A removable drive cage hangs by a side flange inside a steel computer case, and this part holds that flange to the wall. Take x from the chassis centre, y back from the rack rails and z up from the underside. The wall's inner face is at x = 210.5. The flange's underside is at z = 167.3, and it has holes for M3 screws at x = 201.5, y = 45 and 151.5, and at x = 200, y = 127. The cage's side drops past at x = 193 and curves out to 194.2 under the flange.

Screws are driven from above, with no access below once the cage is in. In a 10 G shock the flange pulls up with about 200 N. One per chassis, 3,000 a year.

An angle does it: one leg flat on the wall for spot welds, the other under the flange. I use 1.2 mm galvanised steel, punched, tapped and bent once.

Both legs are 15 mm. The level one ends at x = 195.5, which leaves 1.3 mm to the curve of the cage as it is lowered. The length is 122.6 mm, enough to take all three screws.

Since nobody can reach a nut, each hole has a drawn collar, which gives 2.2 mm of M3 thread instead of 1.2 mm. The collars point down, so the top stays flat for the cage's flange.

Two screws pull 7.8 mm from the upright leg, and the third 9.3 mm. 200 N shared equally by the three is 1.7 N m; over the full length that is 56 MPa in the bend, and about twice that if only 20 mm works at each screw. The steel bears either.

The part in CadQuery (millimetres):

```python
"""Cage ledge."""

import cadquery as cq

T = 1.2
COLLAR = 1  # height of a drawn, tapped collar; with the sheet it strips only after its screw has yielded
WALL = 211.7
INSIDE = WALL - T
LEDGE_Z = 167.3
LEDGE_H = 15
CAGE_LEDGE_W = 15
CAGE_Y = (29.4, 165)

CAGE_SCREWS = [(201.5, y) for y in (45, 151.5)]
BOND_SCREW = [(200, 127)]

TAP_D = 3

ys = (CAGE_Y[0] + 8, CAGE_Y[1] - 5)
width = CAGE_LEDGE_W
places = CAGE_SCREWS + BOND_SCREW

# The folded strip
ledge = (
    cq.Workplane("XZ", origin=(0, ys[0], 0))
    .polyline([
        (INSIDE, LEDGE_Z - LEDGE_H),
        (INSIDE, LEDGE_Z),
        (INSIDE - width, LEDGE_Z),
        (INSIDE - width, LEDGE_Z - T),
        (INSIDE - T, LEDGE_Z - T),
        (INSIDE - T, LEDGE_Z - LEDGE_H),
    ])
    .close()
    .extrude(-(ys[1] - ys[0]))
)
inner_corner = (INSIDE - T, sum(ys) / 2, LEDGE_Z - T)
ledge = ledge.edges(cq.selectors.NearestToPointSelector(inner_corner)).fillet(T)
ledge = ledge.edges("|Y and >X and >Z").fillet(2 * T)

# Tapped collars, drawn away from the screws' heads
collars = (
    cq.Workplane("XY", origin=(0, 0, LEDGE_Z))
    .pushPoints(places)
    .circle((TAP_D + T) / 2)
    .extrude(-(T + COLLAR))
)
ledge = (
    ledge.union(collars)
    .faces(">Z")
    .workplane(origin=(0, 0, LEDGE_Z))
    .pushPoints(places)
    .hole(TAP_D)
)

result = ledge
```
